Forty a year of these bodies hold the lifting drive and guide of a robot's leg. Datum: the drive rod's axis, x outward, z from the top of the retracted foot. The linear servo's case is 36 × 18, centred at x −9, from z 3 to 132, with M3 threads in both sides at x −8.5, z 29, 56.5 and 84; its lead leaves inward at z 119. The rod's end, 9 across, stands out below the case and goes in with it from above. The foot hangs on a 7 mm rail with its base at x 19.3, reaching up to z 135, and travels 90 down. Two carriages, 17 wide, 22.5 long and 8 high, with M2 threads 8 × 12 apart, guide it under 98 N each. A deck, with its top at z 55 and its edge at x −45.9, has four M3 threads on a 14 mm circle at x −59, along and across x, and a conical seat in their middle. A plate at z 148 has four clearance holes for M3 above them. A battery sweeps past to x −52, between z 70 and 137. Dry rooms.

Both carriages must stay on the rail when its top has come down to z 45, so they sit in a pocket in the lowest 45 mm. Above it a 9 mm groove clears the rail.

The body is 50 × 26 mm and printed upright in PLA, top down, which gives pocket and groove true walls. The servo's pocket has 0.3 mm clearance a side and is open at the top. Only 2 mm remains between it and the carriages, so their screws are countersunk from the servo's side, before the servo goes in. Holes of 5 mm in the inner wall admit the driver.

Side walls of 3.7 mm are thinned to 2 mm where no screw bears. Two round-ended lugs reach deck and plate. Their ribs and gusset slope away from the battery's path, and a 14 mm radius backs the lower lug, which also carries a locating peg. The lead leaves by a slot and runs down under a strap.

The model, in build123d:

```python
"""Leg housing."""

from math import cos, radians, sin
from build123d import *

HEIGHT = 255
STROKE = 90
ROD_R = 159  # from the robot's centre to the drive rod
PRINT_GAP = 0.3  # a side, where a print slides
PILOT_GAP = 0.15  # a side, on pilots in prints
EDGE = 0.4
LEAD_IN = 0.8
CLEAR = {2: 2.4, 2.5: 2.9, 3: 3.4, 4: 4.5, 5: 5.5}  # ISO 273 medium
SMALL_COUNTERSINK_D = 4.4  # ISO 15065, for ISO 7046 M2
INSERT_WALL = 0.5
INSERT_DEPTH = 5.5
PEG_D, PEG_H = 8, 1.5  # conical locating pegs
PLATE_T = 5
DECK_Z = 157
LUG_R = 100
LUG_PCD = 14
HOUSING_H = 148
FOOT_Z = HEIGHT - PLATE_T - HOUSING_H
HOUSING_W = 26
HOUSING_IN, HOUSING_OUT = -31, 19
HOUSING_FLOOR = 3
HOUSING_CLEAR = 0.6  # over the foot block, so that the servo's own end comes first
HOUSING_CHAMFER = 1
LUG_X = LUG_R - ROD_R
LUG_Z = DECK_Z - FOOT_Z
LUG_T, TOP_LUG_T = 5, 6
RIB_T, RIB_H = 3, 26
GUSSET_H = 25
UNDERCUT_R = 14
STRAP_Z, STRAP_H, STRAP_OUT, STRAP_T = 98, 10, 8, 2
SLOT_W, SLOT_Z0, SLOT_Z1 = 10, 84, 122
MOUNT_X, MOUNT_Z, MOUNT_PITCH = -8.5, 29, 27.5
MOUNT_SEAT_D, MOUNT_SEAT = 6.2, 1.2
MOUNT_SCREWS = ((1, 0), (-1, 2))  # side and hole of the two screws that are fitted
MOUNT_PAD_D = 8
SIDE_RELIEFS, RELIEF_WALL, RELIEF_TOP = ((-25, -14), (-3, 5)), 2, 134  # the side walls, thinned from inside
LEAD_GROOVE_W, LEAD_GROOVE = 5, 2  # lets a servo's flat lead down beside its case
SERVO_W = 36
SERVO_T = 18
SERVO_X = -9  # the case's middle, from the rod
ROD_END_D = 9
BAR_H = 135
BAR_X = HOUSING_OUT + PRINT_GAP  # the rail's base
GROOVE_W, GROOVE_DEPTH = 9, 5.5
CARRIAGE_L, CARRIAGE_W, CARRIAGE_H, CARRIAGE_LIFT = 22.5, 17, 8, 1.5
CARRIAGE_HOLES = (8, 12)
CARRIAGE_ACCESS_D = 5  # for a driver, through the housing's inner wall
CARRIAGES_Z = [BAR_H - STROKE - k * CARRIAGE_L for k in (1.5, 0.5)]  # both stay on the rail at the full stroke
QUADRANTS = ((1, 1), (-1, 1), (-1, -1), (1, -1))


def polar(r, angle):
    return r * cos(radians(angle)), r * sin(radians(angle))


def slab(x0, x1, y0, y1, z0, z1, mode=Mode.ADD):
    """A block between two corners, in the part that is being built."""
    with Locations((x0, y0, z0)):
        Box(x1 - x0, y1 - y0, z1 - z0, align=Align.MIN, mode=mode)


def boss(d, z0, z1, mode=Mode.ADD):
    """A round boss or bore along z, at each of the current locations."""
    with Locations((0, 0, (z0 + z1) / 2)):
        Cylinder(d / 2, abs(z1 - z0), mode=mode)


def peg(gap=0, mode=Mode.ADD):
    """A conical locating peg that stands on the current locations, or with a gap its seat."""
    Cone(PEG_D / 2 + gap, PEG_D / 2 - PEG_H, PEG_H + gap, align=(Align.CENTER, Align.CENTER, Align.MIN), mode=mode)


def insert_hole(d, depth=INSERT_DEPTH):
    Hole(d / 2 + INSERT_WALL, depth)


def facing(origin, way, x_dir=None):
    """A place whose z points along way: a screw's head, a nut or a hole's mouth looks that way."""
    return Location(Plane(origin=origin, x_dir=x_dir, z_dir=way))


def grid(x, y, span):
    return [(x + sx * span[0] / 2, y + sy * span[1] / 2) for sx, sy in QUADRANTS]


LUG_HOLES = [(LUG_X + x, y) for x, y in (polar(LUG_PCD / 2, a) for a in (90, 270, 0, 180))]
IN = (-1, 0, 0)
DOWN = (0, 0, -1)
CARRIAGE_SCREWS = [facing((SERVO_X + SERVO_W / 2 + PRINT_GAP, y, z), IN) for middle in CARRIAGES_Z for z, y in grid(middle, 0, CARRIAGE_HOLES)]

side = HOUSING_W / 2
with BuildPart() as housing:
    slab(HOUSING_IN, HOUSING_OUT, -side, side, HOUSING_CLEAR, HOUSING_H)
    chamfer(housing.edges().filter_by(Axis.Z).group_by(Axis.X)[-1], HOUSING_CHAMFER)
    # Round-ended lugs for the deck and the top plate
    for z, thickness in ((LUG_Z, LUG_T), (HOUSING_H - TOP_LUG_T, TOP_LUG_T)):
        with BuildSketch(Plane.XY.offset(z)):
            with BuildLine():
                Polyline((LUG_X, side), (HOUSING_IN, side), (HOUSING_IN, -side), (LUG_X, -side))
                ThreePointArc((LUG_X, -side), (LUG_X - side, 0), (LUG_X, side))
            make_face()
        extrude(amount=thickness)
    # Gusset under the top lug, radius under the deck lug
    with BuildSketch(Plane.XZ):
        Polygon((LUG_X, HOUSING_H - TOP_LUG_T), (HOUSING_IN, HOUSING_H - GUSSET_H), (HOUSING_IN, HOUSING_H - TOP_LUG_T), align=None)
        with Locations((HOUSING_IN, LUG_Z)):
            Rectangle(UNDERCUT_R, UNDERCUT_R, align=Align.MAX)
        with Locations((HOUSING_IN - UNDERCUT_R, LUG_Z - UNDERCUT_R)):
            Circle(UNDERCUT_R, mode=Mode.SUBTRACT)
    extrude(amount=side, both=True)
    # Two ribs on the deck lug; the servo's lead runs down between them
    with BuildSketch(Plane.XZ.offset(side), Plane.XZ.offset(RIB_T - side)):
        Polygon((LUG_X, LUG_Z + LUG_T), (HOUSING_IN, LUG_Z + LUG_T), (HOUSING_IN, LUG_Z + RIB_H), align=None)
    extrude(amount=-RIB_T)
    # Servo pocket, rod hole, cable slot and cable strap
    with BuildSketch(Plane.XY.offset(HOUSING_FLOOR)):
        with Locations((SERVO_X, 0)):
            Rectangle(SERVO_W + 2 * PRINT_GAP, SERVO_T + 2 * PRINT_GAP)
    extrude(amount=HOUSING_H, mode=Mode.SUBTRACT)
    chamfer(housing.faces().sort_by(Axis.Z)[-1].inner_wires()[0].edges(), LEAD_IN)
    boss(ROD_END_D + 2 * PRINT_GAP, 0, HOUSING_FLOOR, Mode.SUBTRACT)
    slab(HOUSING_IN, SERVO_X, -SLOT_W / 2, SLOT_W / 2, SLOT_Z0, SLOT_Z1, Mode.SUBTRACT)
    slab(SERVO_X - SERVO_W / 2 - LEAD_GROOVE, SERVO_X, -LEAD_GROOVE_W / 2, LEAD_GROOVE_W / 2, SLOT_Z1, HOUSING_H, Mode.SUBTRACT)
    slab(HOUSING_IN - STRAP_OUT, HOUSING_IN, -side, side, STRAP_Z, STRAP_Z + STRAP_H)
    slab(HOUSING_IN - STRAP_OUT + STRAP_T, HOUSING_IN, RIB_T - side, side - RIB_T, STRAP_Z, STRAP_Z + STRAP_H, Mode.SUBTRACT)
    for x0, x1 in SIDE_RELIEFS:
        for s in (1, -1):
            slab(x0, x1, *sorted((s * SERVO_T / 2, s * (side - RELIEF_WALL))), HOUSING_FLOOR, RELIEF_TOP, Mode.SUBTRACT)
            slab(x0, x1, *sorted((s * (SERVO_T / 2 + PRINT_GAP), s * (side - RELIEF_WALL))), 0, HOUSING_FLOOR, Mode.SUBTRACT)
    # Groove for the rail, and behind its lower end the carriages' pocket, with their screw holes
    slab(HOUSING_OUT - GROOVE_DEPTH, HOUSING_OUT, -GROOVE_W / 2, GROOVE_W / 2, 0, BAR_H + LEAD_IN, Mode.SUBTRACT)
    slab(BAR_X - CARRIAGE_H, BAR_X - CARRIAGE_LIFT + PILOT_GAP, -CARRIAGE_W / 2 - PILOT_GAP, CARRIAGE_W / 2 + PILOT_GAP, 0, BAR_H - STROKE, Mode.SUBTRACT)
    chamfer(housing.edges(Select.LAST).group_by(Axis.Z)[0].filter_by(Axis.X), EDGE)
    with Locations(*CARRIAGE_SCREWS):
        CounterSinkHole(CLEAR[2] / 2, SMALL_COUNTERSINK_D / 2, CARRIAGE_H / 2, 90)
        boss(CARRIAGE_ACCESS_D, SERVO_W, HOUSING_OUT - HOUSING_IN, Mode.SUBTRACT)
    # Three cross holes in each side; each fitted screw draws the servo against a pad
    with Locations(*[facing((MOUNT_X, s * (SERVO_T / 2 + PRINT_GAP), MOUNT_Z + k * MOUNT_PITCH), (0, -s, 0)) for s, k in MOUNT_SCREWS]):
        Cone(MOUNT_PAD_D / 2 + LEAD_IN, MOUNT_PAD_D / 2, PRINT_GAP, align=(Align.CENTER, Align.CENTER, Align.MIN))
    with Locations(*[facing((MOUNT_X, s * side, MOUNT_Z + k * MOUNT_PITCH), (0, s, 0)) for s in (1, -1) for k in range(3)]):
        CounterBoreHole(CLEAR[3] / 2, MOUNT_SEAT_D / 2, MOUNT_SEAT, side)
    with Locations(*LUG_HOLES):
        boss(CLEAR[3], LUG_Z, LUG_Z + LUG_T, Mode.SUBTRACT)
        with Locations((0, 0, HOUSING_H)):
            insert_hole(3, GUSSET_H)
    with Locations(facing((LUG_X, 0, LUG_Z), DOWN)):
        peg()

result = housing.part
```
